This pulley pulls the felt belt of an oil skimmer, while a fixed wiper presses oil out of the belt against it. Positions are from the gearmotor's mounting face.

- The shaft is 15 mm h6 and ends at 44 mm. Its 5 x 5 x 28 mm key is centred at 27 mm and stands 2 mm proud.
- A frame plate fills the first 5 mm. Beyond it, the space is free to 115 mm.
- The belt is 75 mm wide and 5 mm thick, centred at 56 mm. It may wander a few millimetres.
- New belts are slipped on from the shaft's free end.
- At 27 to 31 rpm the belt's mid-thickness must move at 5.5 to 8 m/min.
- The motor gives 4 N m. The belt runs together pull with up to 107 N.
- Oil and coolant wet everything. Keep the weight down.

We need 300 a year.

A 70 mm diameter gives π x 75 x 27 = 6.4 m/min, and 7.3 at 31 rpm. The pulley is turned from 304, which stands the coolant uncoated.

It is 94 mm wide. The middle 76 mm is straight, to be knurled for grip, and each end tapers to 64 mm so that a new belt climbs on.

The hub is only 35 mm long, from 9 to 44 mm, and ends flush with the shaft. That sets the pulley's position by eye or straightedge. Beyond it the pulley is hollowed to 50 mm, which saves about 0.8 kg and shortens the keyway to be broached.

The key's side carries 4 N m / 7.5 mm = 533 N on about 46 mm², or 12 MPa. Two M6 set screws, one on the key and one at 90 degrees, sit in sunk holes below the belt.

The model, in build123d:

```python
"""Drive pulley. Straight and knurled under the belt; its tapered ends keep the belt in the middle and lead a new one under the wiper.

The pulley turns about Y; y = 0 is the middle of the belt, the gearmotor's mounting face is at y = -56, and +y points to the shaft's free end."""

from build123d import *

M3 = 3
M5 = 5
M6 = 6
M8 = 8
CLEAR = {M3: 3.4, M5: 5.5, M6: 6.6, M8: 9}  # ISO 273
EDGE = 0.5
SHEET = 1.5
SLIDE_GAP = 0.5
FRONT_Y = -58
MOTOR_Y = FRONT_Y + SHEET + SLIDE_GAP
PULLEY_W = 94
DRIVE_D, DRIVE_END_D, KNURL_W, HOLLOW_D = 70, 64, 76, 50
SHAFT_D = 15
SHAFT_L = 44
HUB_L = MOTOR_Y + SHAFT_L + PULLEY_W / 2  # the pulleys are in line when hub and shaft end flush
KEY = 5
KEYWAY = 2.3
KEY_Y = -29
SET_SINK = 8
TO_X = Rot(0, 90, 0)
UP = (Align.CENTER, Align.CENTER, Align.MIN)

end = PULLEY_W / 2
with BuildPart() as pulley:
    with BuildSketch() as section:
        Polygon((SHAFT_D / 2, -end), (DRIVE_END_D / 2, -end), (DRIVE_D / 2, -KNURL_W / 2), (DRIVE_D / 2, KNURL_W / 2),
                (DRIVE_END_D / 2, end), (HOLLOW_D / 2, end), (HOLLOW_D / 2, HUB_L - end), (SHAFT_D / 2, HUB_L - end), align=None)
        chamfer(section.vertices().filter_by(lambda v: abs(v.Y) == end and v.X != HOLLOW_D / 2), EDGE)
    revolve(axis=Axis.Y)
    Box(KEY, PULLEY_W, SHAFT_D / 2 + KEYWAY, align=UP, mode=Mode.SUBTRACT)
    with Locations(Rot(), TO_X), Locations((0, KEY_Y, DRIVE_D / 2)):
        CounterBoreHole(M6 / 2, CLEAR[M6] / 2, SET_SINK, DRIVE_D / 2)

result = pulley.part
```
